- Carries one motor of a quadcopter. A single spare must fit all four corners, and neighbouring corners are mirror images.
- Datum: axis of a fixed M3 screw, x toward the motor.
- Motor axis at x = 136.2. Motor up to 34 mm across, four M3 screws on a 16 to 19 mm circle, 7 mm shaft clip.
- Flat plates clamp the root from above and below, out to x = 15 to 17. An M3 bolt through them stands at x = 9.
- A fixed tongue locates the inner end: x −14.7 to −9.3, y −1.50 to 2.92, with a flat shoulder at its base. Another M3 screw may stand at (−7.3, 1.3).
- Neighbouring roots leave a wedge with its corner at (−21.2, 3.9) and sides at −55.4° and +34.6°.
- With the bolt out, the part must leave lengthways past the fixed screws.
- Thrust 25 N, lift at most 2 mm. A 100 N knock at the motor, up or sideways, must not break it.
- 12,000 a year, as light as possible.

Stiffness at low mass decides this part, so it is carbon laminate with the fibres along the shank, routed from 5.5 mm sheet. The shank tapers from 12 to 9 mm. Over the 119 mm beyond the plates, 25 N lifts the motor about 1.5 mm.

Flat faces and straight holes let the arm turn over for the mirrored corners.

The root is an open fork. Its mouth fits the tongue with 0.05 mm of play and clears the optional screw, then narrows to 3.05 mm round the fixed screw. Nothing closes it, so the arm pulls straight out. The bolt hole is also 3.05 mm, which, round an M3 screw of 2.87 to 2.98 mm, limits sideways play to between 0.4 and 0.7 mm either way at the motor. The net section there takes 194 N/mm² in the upward knock, and the fork's thinner prong 193 in the sideways one, against the sheet's 600.

The motor pad is 23 mm wide, with four radial slots and a 7.5 mm relief. Its tip, with a 5.5 mm guard hole, reaches just beyond the motor's rim.

The part in build123d (millimetres):

```python
"""Arm."""

import math
from build123d import *

ARM_T = 5.5
M3_HOLE = 3.2
ROOT_HOLE = 3.05  # an arm's hole and fork, close round its two screws
STACK = 30.5  # flight controller and speed controller, M3
SMALL_STACK = 20  # small boards, M3
WHEELBASE = 315
MOTOR_BEARING = 54  # from the nose, seen from the centre
MOTOR = Vector(WHEELBASE / 2, 0).rotate(Axis.Z, MOTOR_BEARING)
ROOT = Vector(STACK / 2, STACK / 2)
ARM_L = (MOTOR - ROOT).length
ARM_ANGLE = math.degrees(math.atan2(MOTOR.Y - ROOT.Y, MOTOR.X - ROOT.X))
ARM_WAY = (MOTOR - ROOT).normalized()
BOLT_PITCH = 9
MOTOR_CIRCLES = (16, 19)
MOTOR_SLOT_W = 3.2
SHAFT_RELIEF = 7.5
GUARD_HOLE = 5.5
GUARD_HOLE_X = 12.4
KEY_REACH = 6.5  # from the centre to each shoulder that a root stops on
FORK_R = 1.5
FORK_LEAD = 1.2
ROOT_R = 0.5
ROOT_FIT = 0.05  # slip fit of a tongue in its fork, and between two roots
ROOT_PLAY = ROOT_FIT / 2
ROOT_SIDE = 20.5  # where the roots of one side part
ROOT_END = 15.5  # where the two front or rear roots part
ARM_HEAD = [(-19, 4.5, 32), (-7, 12, 3.5), (0.8, 9, 9), (7.5, 10.4, 3.5), (17.2, 3.6, 4), (18.5, 0, 4)]  # half, from the motor
ARM_NECK_INNER = [(26, 6, 60), (8, 8.6, 22)]
ARM_NECK_OUTER = [(26, -6, 80)]


def mirrored(half):
    """The whole outline from its half on +y."""
    return half + [(x, -y, r) for x, y, r in reversed(half) if y]


def on_arm(x, y):
    """A point of the frame in the coordinates of the front left arm."""
    point = (Vector(x, y) - ROOT).rotate(Axis.Z, -ARM_ANGLE)
    return point.X, point.Y


def profile(corners):
    """A polygon with each corner rounded to its own radius."""
    turn = sum(a[0] * b[1] - b[0] * a[1] for a, b in zip(corners, corners[1:] + corners[:1]))
    with BuildSketch() as sketch:
        Polygon(*[(x, y) for x, y, _ in (corners if turn > 0 else corners[::-1])], align=None)
        for x, y, radius in corners:
            if radius:
                fillet(sketch.vertices().sort_by_distance((x, y, 0))[0], radius)
    return sketch.sketch


SMALL_X, SMALL_Y = on_arm(SMALL_STACK / 2, SMALL_STACK / 2)
NEAR_FLANK = -ROOT_HOLE / 2
FAR_FLANK = SMALL_Y + M3_HOLE / 2
SHOULDER = KEY_REACH - ROOT.dot(ARM_WAY)

face, butt = KEY_REACH + ROOT_PLAY, SHOULDER + ROOT_PLAY
half, step = ROOT_HOLE / 2, SMALL_X + M3_HOLE
fork = [(butt, FAR_FLANK, FORK_LEAD), (step, FAR_FLANK, FORK_R), (step + FAR_FLANK - half, half, FORK_R),
        (half, half, FORK_R), (half, NEAR_FLANK, FORK_R), (butt, NEAR_FLANK, FORK_LEAD)]
root = [(*on_arm(ROOT_PLAY, ROOT_SIDE), ROOT_R), (*on_arm(ROOT_PLAY, (face - ROOT_PLAY * ARM_WAY.X) / ARM_WAY.Y), ROOT_R), *fork,
        (*on_arm((face - ROOT_PLAY * ARM_WAY.Y) / ARM_WAY.X, ROOT_PLAY), ROOT_R), (*on_arm(ROOT_END, ROOT_PLAY), ROOT_R)]
head = mirrored([(ARM_L + x, y, r) for x, y, r in ARM_HEAD])
corners = [*ARM_NECK_INNER, *root, *ARM_NECK_OUTER, *reversed(head)]
inner, outer = MOTOR_CIRCLES
with BuildPart() as arm:
    extrude(profile(corners), ARM_T)
    with BuildSketch():
        with Locations((ARM_L, 0)):
            with PolarLocations((inner + outer) / 4, 4, start_angle=45):
                SlotCenterToCenter((outer - inner) / 2, MOTOR_SLOT_W)
    extrude(amount=ARM_T, mode=Mode.SUBTRACT)
    with Locations((ARM_L, 0)):
        Hole(SHAFT_RELIEF / 2)
    with Locations((ARM_L + GUARD_HOLE_X, 0)):
        Hole(GUARD_HOLE / 2)
    with Locations((BOLT_PITCH, 0)):
        Hole(ROOT_HOLE / 2)

result = arm.part
```
